Design the long foot of a welded cabinet frame. One lies along the front and one along the rear, between the plinth and the frame's floor sheet.

- Datum: the plinth's top face, on the line through the two bolts; x runs along the cabinet from its middle.
- The floor sheet's underside is 25 above the plinth, and can be welded to. It closes the space from above.
- M12 bolts come up through the plinth at x ±420. They are tightened from below only, and their tips reach 15 above the plinth.
- Short cross sills butt against the inner side, 25 from the bolt line, between x ±426 and ±476.
- Room: 30 outward from the bolt line, where the door's lower edge hangs, and x ±485, where the side panels do.
- Load: a cabinet of 240 kg stands on two such feet, 1.2 kN each. When it is craned, the plinth hangs from the bolts.
- Dust and splashing water.
- 600 a year.

A foot 25 high that must take bolts from below and a weld above suits a channel with its web down. It is laser cut from DC01, 2.66 thick, folded twice, and powder coated with the welded frame while the threads are masked.

- **Section:** 50 wide and 25 high. The web lies flat on the plinth, and both flange edges meet the floor sheet. Standing load is slight: 1,177 N / (2 × 2.66 × 952 mm²) = 0.2 MPa.
- **Length:** 952, so the ends are flush with the outer sides of the cross sills at x ±476.
- **Bolt holes:** 14.8 at x ±420, to centre the collars of M12 weld nuts inside the channel. The floor covers the nuts and the bolts are turned from below only, so the nuts are fixed. The bolt tips end 10 below the floor sheet.
- **Nut room:** 44.7 between the flanges leaves about 13 on each side of a nut 19 across flats.

The part in CadQuery (millimetres):

```python
"""Sill, drawn upside down: in the cabinet it is turned over, its web on the plinth at z = 0 and its flanges up."""

import cadquery as cq

HEAVY_T = 2.66
WELD_NUT_HOLE = 14.8

SILL_X = 476
SILL_W = 50
SILL_H = 25
BOLT_X = 420


def channel(length, width, depth, t):
    """A channel along x, its web's face on z = 0 and its flanges down."""
    bottom = cq.Workplane("XY", origin=(0, 0, -depth))
    outside = (
        bottom.box(length, width, depth, centered=(True, True, False))
        .edges("|X and >Z")
        .fillet(2 * t)
    )
    inside = (
        bottom.box(length, width - 2 * t, depth - t, centered=(True, True, False))
        .edges("|X and >Z")
        .fillet(t)
    )
    return outside.cut(inside)


def make_sill():
    return (
        channel(2 * SILL_X, SILL_W, SILL_H, HEAVY_T)
        .faces(">Z")
        .workplane(origin=(0, 0, 0))
        .rarray(2 * BOLT_X, 1, 2, 1)
        .hole(WELD_NUT_HOLE)
    )


result = make_sill()
```
